This is the half of a toy gun that plugs onto a robot's forearm. Origin: the front mounting hole, on the forearm's flat outer face; (ahead, up) in mm.

- Forearm: two holes, 2.8 mm across and 3.5 mm deep, the second 7.5 mm behind the first. The flat face ends 2.9 mm ahead; from 7.5 mm ahead on, the wrist and fist lie at least 1.5 mm deeper.
- The gun's other half meets this one on a plane 5.1 mm off the forearm. It has 2.4 mm holes, 3.5 mm deep, at (10, −6), (7.5, 7.5) and (−3.7, 3.5).
- Between the halves lies a red insert with an upright bar, 13 to 15.9 mm ahead. Three rods 3.4 mm across point forward at heights 4.5, −2.3 and −9.1, and one of 4.3 mm at height 17. They must show in the muzzles. The top one also runs back, 3.8 mm across, to 3.9 mm ahead, and must show in the eyepiece.
- Pushed on by a child, no tools. It should come off in a fall, not snap.
- 100,000 a year.

Everything has to hold by hand pressure, so this half carries pegs on both sides. Three pegs for 2.4 mm holes face the other half and two for 2.8 mm holes face the forearm. All are 3 mm long and have three crush ribs, which hold at about 25 N a peg and let go in a hard knock.

The magazine's face stands 4.8 mm off the seam, 0.3 mm short of the forearm. Only the two peg bosses touch, so the pegs can go fully home.

Three half barrels and a scope tube follow the insert's rods, with 3.6 and 5 mm bores, so the rods lie 0.1 and 0.35 mm clear all round. The breech behind them is hollow and takes the bar. It is moulded in grey ABS with 1.2 mm walls. With every axis in the seam plane, the half draws without slides.

The eyepiece is a 3.8 mm hole in the scope's rear wall, as wide as the rod behind it. The wall's inner face lies 3.6 mm ahead and the rod ends at 3.9, so it shows in the hole without having to enter it.

The part in build123d (millimetres):

```python
"""Gun inner. In the result x = 0 is the seam, -y is ahead and z is up; the front mounting hole lies at (-5.1, -33.5, -38).

The half is drawn on the +x side, and mirrored at the end.
"""

import functools
import math
from build123d import *

SIDE = Plane.YZ
PLAN = Plane.XY
WALL = 1.2
DRAFT = 1.0
PIN_DRAFT = 0.6  # bosses, ribs and bores
LEAD_IN = 0.3
PEG_PLAY, CRUSH = 0.3, 0.2  # a press peg is so much smaller than its hole, and so much larger over its ribs
CRUSH_RIB_W, CRUSH_RIB_L = 0.5, 1.6  # about 25 N a peg
LINE_W, LINE_DEEP = 0.6, 0.35  # panel lines
PEG_D, PEG_L, COLUMN_D, SOCKET_D = 2.4, 3, 3.4, 4.6
FOREARM_X = 9
MOUNTS = [(-33.5, -38), (-26, -38)]  # the gun's pegs
GUN_X, GUN_T = 14.1, 5
BARREL_Z, BARREL_PITCH, BARRELS = -33.5, 6.8, 3
BARREL = [(-69.5, 0), (-69.4, 2.8), (-68.5, 3.65), (-66, 3.65), (-65.5, 2.9), (-53, 2.9), (-52.9, 0)]
BARREL_BORE_D = 3.6
BREECH_Y, BREECH_Z, BREECH_BANDS = (-56, -41), (-28.3, -50.8), [-54.5, -46.5]
SCOPE_Z, SCOPE_BORE_D, EYEPIECE_D = -21, 5, 3.8
SCOPE = [(-54.3, 0), (-54.2, 3.9), (-53, 5), (-50.5, 5), (-50, 5.8), (-42.5, 5.8), (-40, 4), (-36, 3.6), (-35.9, 0)]
MAGAZINE_X, MAGAZINE = 5, [(-45, -26), (-33, -26), (-31, -30), (-22, -30.5), (-22, -43), (-45, -43)]
AMMO_BOX_X, AMMO_BOX = 7.2, [(-39.5, -31.5), (-30, -31.2), (-30, -42), (-39.5, -42.3)]
GUN_PLATE = [(-53, -33.5, 1.5), (-43.5, -33.5, 1.5), (-43.5, -43.5, 1.5), (-53, -43.5, 1.5)]
GUN_PEGS = [(-43.5, -44), (-41, -30.5), (-29.8, -34.5)]


def lean(high, angle=DRAFT):
    return high * math.tan(math.radians(angle))


def polar(radius, angle, about=(0, 0)):
    return about[0] + radius * math.cos(math.radians(angle)), about[1] + radius * math.sin(math.radians(angle))


def bearing(a, b):
    return math.degrees(math.atan2(b[1] - a[1], b[0] - a[0]))


def box(u0, u1, v0, v1, r=0):
    return [(u0, v0, r), (u1, v0, r), (u1, v1, r), (u0, v1, r)]


def strip(a, b, width, ends=0.0):
    """The outline of a bar from a to b; ends: how far it runs on past them, rounded."""
    way = bearing(a, b)
    a, b = polar(-ends, way, a), polar(ends, way, b)
    return [(*polar(width / 2, way + turn, p), 0.96 * ends) for p, turn in ((a, -90), (b, -90), (b, 90), (a, 90))]


def inset(outline, by):
    """The outline moved inward, by one distance or by one for each edge. A chamfer that is used up drops out."""
    count = len(outline)
    by = by if isinstance(by, list) else [by] * count
    spots = [Vector(p[0], p[1]) for p in outline]
    way = math.copysign(1, sum(spots[k - 1].cross(spots[k]).Z for k in range(count)))
    edges = []
    for k, (spot, back) in enumerate(zip(spots, by)):
        along = (spots[(k + 1) % count] - spot).normalized()
        edges.append((spot + Vector(-along.Y, along.X) * (way * back), along, back, (*outline[k], 0)[2]))
    while True:
        moved = []
        for (p, a, before, _), (q, b, after, radius) in zip(edges[-1:] + edges, edges):
            turn = a.cross(b).Z
            spot = p + a * ((q - p).cross(b).Z / turn)
            moved.append((spot.X, spot.Y, radius and max(radius - math.copysign(1, turn * way) * (before + after) / 2, 0.2)))
        lengths = [(Vector(q[:2]) - Vector(p[:2])).dot(edge[1]) for p, q, edge in zip(moved, moved[1:] + moved, edges)]
        if min(lengths) > 0.01:
            return moved
        del edges[lengths.index(min(lengths))]


def sketch(outline, plane=SIDE):
    """A face on the plane, from straight edges and corner arcs."""
    spots, runs = [Vector(p[0], p[1]) for p in outline], []
    for k, spot in enumerate(spots):
        a, b = (spots[k - 1] - spot).normalized(), (spots[(k + 1) % len(spots)] - spot).normalized()
        radius, half = outline[k][2] if len(outline[k]) > 2 else 0, math.radians(a.get_angle(b)) / 2
        reach = radius / math.tan(half)
        runs.append([spot + a * reach, spot + (a + b).normalized() * (radius / math.sin(half) - radius), spot + b * reach] if radius else [spot])
    with BuildSketch(plane) as face:
        with BuildLine():
            arcs = [ThreePointArc(*run, mode=Mode.PRIVATE) for run in runs if len(run) > 1]
            add(arcs + [Line(run[-1], after[0], mode=Mode.PRIVATE) for run, after in zip(runs, runs[1:] + runs[:1])])
        make_face()
    return face.sketch


def pad(outline, top, edge=0.0, wall=0.0, base=0.0, plane=SIDE, draft=DRAFT, mode=Mode.ADD):
    """A drafted pad from base to top with a chamfered edge; with wall, the room inside it."""
    way, high, edge = math.copysign(1, top - base), abs(top - base) - wall, edge and max(edge - 0.6 * wall, 0)
    levels = [(0, 0), (high - edge, lean(high - edge, draft))] + [(high, lean(high, draft) + edge)] * bool(edge)
    loft([sketch(inset(inset(outline, wall), back), plane.offset(base + way * rise)) for rise, back in levels], ruled=True, mode=mode)


def prism(outline, base, top, plane=SIDE, mode=Mode.ADD):
    extrude(sketch(outline, plane.offset(base)), top - base, dir=plane.z_dir, mode=mode)


def turned(profile, at=(0, 0), plane=SIDE, mode=Mode.ADD):
    """A profile of (radius, height), turned about the plane's normal through at."""
    origin = plane.from_local_coords(tuple(at))
    return revolve(sketch(profile, Plane(origin, plane.x_dir, -plane.y_dir)), Axis(origin, plane.z_dir), mode=mode)


def pattern(profile, places, plane=SIDE, mode=Mode.ADD):
    """One turned feature at each of the places."""
    add([turned(profile, at, plane, Mode.PRIVATE) for at in places], mode=mode)


def posts(places, d, root, tip, plane=SIDE, draft=PIN_DRAFT, mode=Mode.ADD):
    """Bosses, or the holes of core pins: d across at the tip, and wider toward the root."""
    high = abs(tip - root)
    with Locations(*[plane.location * Location((*at, root), (0 if tip > root else 180, 0, 0)) for at in places]):
        Cone(d / 2 + lean(high, draft), d / 2, high, align=(Align.CENTER, Align.CENTER, Align.MIN), mode=mode)


def barrel(profile, at=(0, 0), angle=0, wall=0.0, plane=SIDE, mode=Mode.ADD, radius=0.0):
    """Half a turned body whose axis lies in the parting plane. The profile (along, radius) starts and ends on the axis; radius rounds its rims."""
    frame = Plane(plane.from_local_coords(at), plane.from_local_coords(polar(1, angle)) - plane.origin, plane.z_dir)
    first, *rims, last = inset(profile, [wall] * (len(profile) - 1) + [0])
    revolve(sketch([first, *[(u, v, r or radius) for u, v, r in rims], last], frame), Axis(frame.origin, frame.x_dir), 180, mode=mode)


def pegs(places, d=PEG_D, root=0.0, tip=-PEG_L, plane=SIDE):
    """Locating pegs with a lead-in. Long ones taper beyond the usual length."""
    way, long = math.copysign(1, tip - root), abs(tip - root)
    taper = [(d / 2, root + way * (PEG_L - LEAD_IN))] * (long > PEG_L + 0.5)
    end = d / 2 - lean(long - PEG_L, DRAFT) * bool(taper)
    pattern([(0, root - way / 5), (d / 2, root - way / 5), *taper, (end, tip - way * LEAD_IN), (end - LEAD_IN, tip), (0, tip)], places, plane)


def three_ribs(at, reach, start, end, plane=SIDE, mode=Mode.INTERSECT):
    """A star of three arms, which leaves crush ribs of what it is cut with."""
    root = CRUSH_RIB_W / math.sqrt(3)
    arms = [(polar(root, angle - 60, at), *[polar(reach, angle, polar(root, angle + turn, at)) for turn in (-60, 60)]) for angle in (90, 210, 330)]
    prism([corner for arm in arms for corner in arm], start, end, plane, mode)


def ribbed_pegs(places, d=PEG_D, root=0.0, tip=-PEG_L, plane=SIDE):
    """Press pegs for holes of that diameter: a clear core with three ribs 0.25 high, which are crushed as it goes in."""
    way, crest, core = math.copysign(1, tip - root), (d + CRUSH) / 2, (d - PEG_PLAY) / 2
    start, end = root - way / 10, tip - way * 1.5 * LEAD_IN
    with BuildPart(mode=Mode.PRIVATE) as ribbed:
        pegs(places, 2 * core, root, tip, plane)
        for at in places:
            with BuildPart():
                turned([(0, start), (crest, start), (crest, root + way * CRUSH_RIB_L), (core - 0.05, end), (0, end)], at, plane)
                three_ribs(at, d, start, end, plane)
    add(ribbed.part)


def sockets(places, d=PEG_D, mouth=0.0, floor=PEG_L + 0.4, plane=SIDE):
    """Blind holes with a lead-in: parallel over the length of a peg, and tapered beyond it."""
    way = math.copysign(1, floor - mouth)
    deep = abs(floor - mouth)
    taper = [(d / 2, mouth + way * PEG_L)] * (deep > PEG_L + 0.5)
    end = d / 2 - lean(deep - PEG_L, PIN_DRAFT) * bool(taper)
    pattern([(0, mouth), (d / 2 + LEAD_IN / 2, mouth), (d / 2, mouth + way * LEAD_IN), *taper, (end, floor), (0, floor)], places, plane, Mode.SUBTRACT)


def panel_line(path, face, plane=SIDE):
    """A shallow line along a path on a flat face."""
    with BuildSketch(plane.offset(face - LINE_DEEP)) as line:
        for a, b in zip(path, path[1:]):
            add(sketch(strip(a, b, LINE_W, LINE_W / 2), PLAN))
    extrude(line.sketch, 2 * LINE_DEEP, dir=plane.z_dir, mode=Mode.SUBTRACT)


def on_axis(profile):
    """Closes a barrel's profile with drafted ends."""
    (first, r0), (last, r1) = profile[0], profile[-1]
    return [(first - lean(r0, 2 * DRAFT), 0), *profile, (last + lean(r1, 2 * DRAFT), 0)]


BARREL_AXES = [(0, BARREL_Z - k * BARREL_PITCH) for k in range(BARRELS)]
GUN_BORES = [*((at, BARREL[0][0], BARREL_BORE_D) for at in BARREL_AXES), ((0, SCOPE_Z), SCOPE[0][0], SCOPE_BORE_D)]  # axis, muzzle, bore


def breech(wall=0.0, grow=0.0, ends=BREECH_Y):
    """The rounded block that the barrels stand on."""
    r = GUN_T + grow - wall
    with BuildPart() as block:
        prism(box(-r, r, BREECH_Z[1] + GUN_T - r, BREECH_Z[0] - GUN_T + r, r - 0.1), -ends[0] + 1, -ends[1] - 1, Plane.XZ)
        pad(box(*ends, BREECH_Z[1] - 3, BREECH_Z[0] + 3), GUN_T + 2, wall=wall, draft=2, mode=Mode.INTERSECT)
    return block.part


@functools.cache
def gun_body(wall=0.0):
    with BuildPart() as body:
        add(breech(wall))
        barrel(SCOPE, (0, SCOPE_Z), wall=wall)
        pad(MAGAZINE, MAGAZINE_X - 0.2, 0.8, wall)
        pad(box(-51, -41, BREECH_Z[0] - 5, SCOPE_Z), 3, wall=wall)  # carries the upper tube
    return body.part


def gun_bores(mode=Mode.SUBTRACT):
    for at, front, d in GUN_BORES:
        barrel(on_axis([(front - 2, d / 2), (-51, d / 2)]), at, mode=mode)
    barrel(on_axis([(SCOPE[-1][0] + way * 2, EYEPIECE_D / 2) for way in (-1, 1)]), (0, SCOPE_Z), mode=mode)


def gun_half(outer):
    with BuildPart() as room:
        add(gun_body(WALL))
        posts(GUN_PEGS, SOCKET_D if outer else COLUMN_D, GUN_T + 1, -1, mode=Mode.SUBTRACT)
    with BuildPart() as half:
        add(gun_body())
        for at in BARREL_AXES:
            barrel(BARREL, at)
        for y in BREECH_BANDS:
            add(breech(grow=0.45, ends=(y - 0.9, y + 0.9)))
        if outer:
            pad(GUN_PLATE, GUN_T + 1.3, 0.6, base=GUN_T - 1)
            pad(AMMO_BOX, AMMO_BOX_X, 0.8, base=MAGAZINE_X - 1.2)
        add(room.part, mode=Mode.SUBTRACT)
        gun_bores()
        if outer:
            (y0, z0), (y1, z1) = AMMO_BOX[0], AMMO_BOX[2]
            panel_line([(y0 + 2, z0 - 2), (y1 - 2, z1 + 2)], AMMO_BOX_X)
            panel_line([(y0 + 2, z1 + 2), (y1 - 2, z0 - 2)], AMMO_BOX_X)
            posts([(-46, -36), (-46, -41), (-50, -38.5)], 1.2, GUN_T + 2, GUN_T + 0.8, mode=Mode.SUBTRACT)
            sockets(GUN_PEGS, floor=GUN_T - WALL - 0.3)
        else:
            ribbed_pegs(GUN_PEGS)
            posts(MOUNTS, SOCKET_D, MAGAZINE_X - 0.5, GUN_X - FOREARM_X)
            ribbed_pegs(MOUNTS, PEG_D + 0.4, GUN_X - FOREARM_X, GUN_X - FOREARM_X + PEG_L)
    return half.part


part = gun_half(False)

with BuildPart() as other:
    mirror(part, about=SIDE)

result = other.part
```
